In an electric lantern that keeps its wick, this part sits on the tank, carries the globe's plate and holds the wick feed. From the tank's flat collar as zero, a raised seat 50.6 mm across stands 4 mm high; the plate's underside must rest 22 mm up, and its central dome is 13.9 mm in inside radius there and 11.1 mm at 3.5 mm higher. A flat wick tube of 15 x 3 mm with round ends stands on the axis from 3 to 27 mm up, and a 2.5 mm shaft crosses 9 mm up, 4.7 mm to one side of the axis. The plate presses down with about 10 N and must find its centre again after being lifted; rain drains through, and 100,000 are needed a year.

This is a stepped cup in 0.5 mm DC01, drawn in three stages, pierced and painted. Its skirt has a bore of 51 mm, so it drops over the tank's seat with 0.2 mm of play all round. A narrow flange lies on the collar, where three tacks hold it.

A shoulder between radius 13.2 and 17 mm carries the plate at 22 mm. Inside it a cone rises 3.5 mm into the plate's dome, 0.4 to 0.7 mm smaller in radius. When the plate comes down off centre, the cone steers it back.

The slot in the top is 15.1 x 3.1 mm, just enough for the wick tube to be slipped in and brazed. The shaft runs in two 2.8 mm holes through the skirt. They are pierced after drawing, so that they stay round and in line. Twelve 3 mm holes in the lower step let rain down.

CAD program (CadQuery, mm):

```python
"""Burner. Z = 0 is the lantern's foot, 63 mm below the tank's collar."""

from math import copysign, tan
import cadquery as cq

T = 0.5  # sheet
COLLAR_Z = 63
SEAT_R = 25.3
UNDER_Z = 85
BURNER_TOP, BURNER_STEP, BURNER_NECK_R = 88.5, 76.5, 17  # the cone centres the plate, the shoulder carries it
BURNER_R = SEAT_R + T + 0.2
BURNER = [(0, BURNER_TOP), (10.7, BURNER_TOP, 1.5), (13.2, UNDER_Z, 1), (BURNER_NECK_R, UNDER_Z, 1.5), (BURNER_NECK_R, BURNER_STEP, 1),
          (BURNER_R, BURNER_STEP, 2), (BURNER_R, COLLAR_Z + T, 0.6), (BURNER_R + 1.3, COLLAR_Z + T)]
BURNER_HOLES = (21.2, 12, 3)
WICK_W = 12
WICK_T = 2
WICK_SLOT = WICK_T + 2 * T + 0.1
SHAFT_Z = 72
SHAFT_HOLE = 2.8
WHEEL_R = 4.5
WHEEL_BITE = 0.8
SHAFT_X = -(WICK_T / 2 + WHEEL_R - WHEEL_BITE)


def rounded(profile, corners):
    """Lines and arcs through corners; the inner corners end in their radius."""
    points = [cq.Vector(*c[:2]) for c in corners]
    for before, corner, after, given in zip(points, points[1:], points[2:], corners[1:]):
        way_in, way_out = (corner - before).normalized(), (after - corner).normalized()
        reach = given[2] * tan(way_in.getAngle(way_out) / 2)
        start, end = corner - way_in * reach, corner + way_out * reach
        profile = profile.lineTo(start.x, start.y).tangentArcPoint((end.x, end.y), relative=False)
    return profile.lineTo(points[-1].x, points[-1].y)


def inner(corners, t=T):
    """The corners of a wall's other face, t to the right."""
    ways = [(cq.Vector(*b[:2]) - cq.Vector(*a[:2])).normalized() for a, b in zip(corners, corners[1:])]
    moved = []
    for corner, u, v in zip(corners, ways[:1] + ways, ways + ways[-1:]):
        shift = (u + v) * (t / (1 + u.dot(v)))
        moved.append((corner[0] + shift.y, corner[1] - shift.x, *(r + t * copysign(1, u.cross(v).z) for r in corner[2:])))
    return moved


def pressing(corners, t=T):
    """A round shell about Z."""
    other = inner(corners, t)[::-1]
    profile = rounded(cq.Workplane("XZ").moveTo(*corners[0]), corners)
    profile = rounded(profile.lineTo(*other[0]), other)
    return profile.close().revolve(360, (0, 0, 0), (0, 1, 0))


r, count, d = BURNER_HOLES
above = cq.Workplane("XY", origin=(0, 0, BURNER_STEP - 2))
wick_slot = above.slot2D(WICK_W + WICK_SLOT, WICK_SLOT, 90).extrude(20)
air_holes = above.polarArray(r, 0, 360, count).circle(d / 2).extrude(20)
shaft_hole = (
    cq.Workplane("XZ", origin=(SHAFT_X, 0, SHAFT_Z))
    .circle(SHAFT_HOLE / 2)
    .extrude(2 * SEAT_R, both=True)
)

result = pressing(BURNER).cut(wick_slot).cut(air_holes).cut(shaft_hole)
```
